Two metal covers of a dry vacuum pump enclose a suction chamber and, beside it, an exhaust chamber. This part seals both from the room and from each other.
- Groove in one cover: 3.2 mm wide, 1.9 mm deep. Its centre line is a rectangle of 182 × 140 mm with 33 mm corner radii, plus a straight bar across the middle, parallel to the 140 mm sides.
- The other cover is flat there. Four screws pull the two together until metal meets metal.
- Pressure: 0.9 bar below atmosphere in one chamber, up to 0.1 bar above it in the other.
- Hot air with carbon dust; the covers may reach an estimated 145 °C. No grease or sealant.
- The joint is opened at every filter change, and the part is used again.
- Yearly need: 3,000.

The groove has two T-junctions, where the middle bar meets the outer ring. Cord would have to be glued there, so the gasket is moulded in one piece. FKM stands 145 °C for long periods; nitrile would harden.

The section is 2.3 mm wide and 2.5 mm high. In a 1.9 mm groove it stands 0.6 mm proud, so closing the covers squeezes it by 24%. The metal contact sets that figure, not the screws' torque.

Rubber changes shape but hardly volume, so the groove must not be full. With 1 mm radii on its edges the section measures 4.9 mm², against 6.1 mm² of groove: 80% full, with the rest left for heat expansion. The 0.45 mm on each side also lets the ring drop in by hand.

The worst pressure difference is 1 bar across the middle bar. On 1.9 mm of height that is 0.19 N per millimetre of length, which the groove's wall takes.

The model, in CadQuery:

```python
"""Cover gasket."""

import cadquery as cq

TUB_SIZE = (184, 142)
TUB_CORNER = 34
GASKET_W = 2.3
GASKET_T = 2.5
GASKET_LINE, GASKET_CORNER = [size - 2 for size in TUB_SIZE], TUB_CORNER - 1


def rounded_plate(offset):
    """The area inside the gasket line, grown by offset on every side."""
    return (
        cq.Workplane("XY")
        .rect(*[size + 2 * offset for size in GASKET_LINE])
        .extrude(GASKET_T)
        .edges("|Z")
        .fillet(GASKET_CORNER + offset)
    )


def gasket_band(width):
    """Round both chambers and along the wall between them."""
    wall = cq.Workplane("XY").rect(width, GASKET_LINE[1]).extrude(GASKET_T)
    return rounded_plate(width / 2).cut(rounded_plate(-width / 2)).union(wall)


result = gasket_band(GASKET_W).faces("|Z").edges().fillet(1)
```
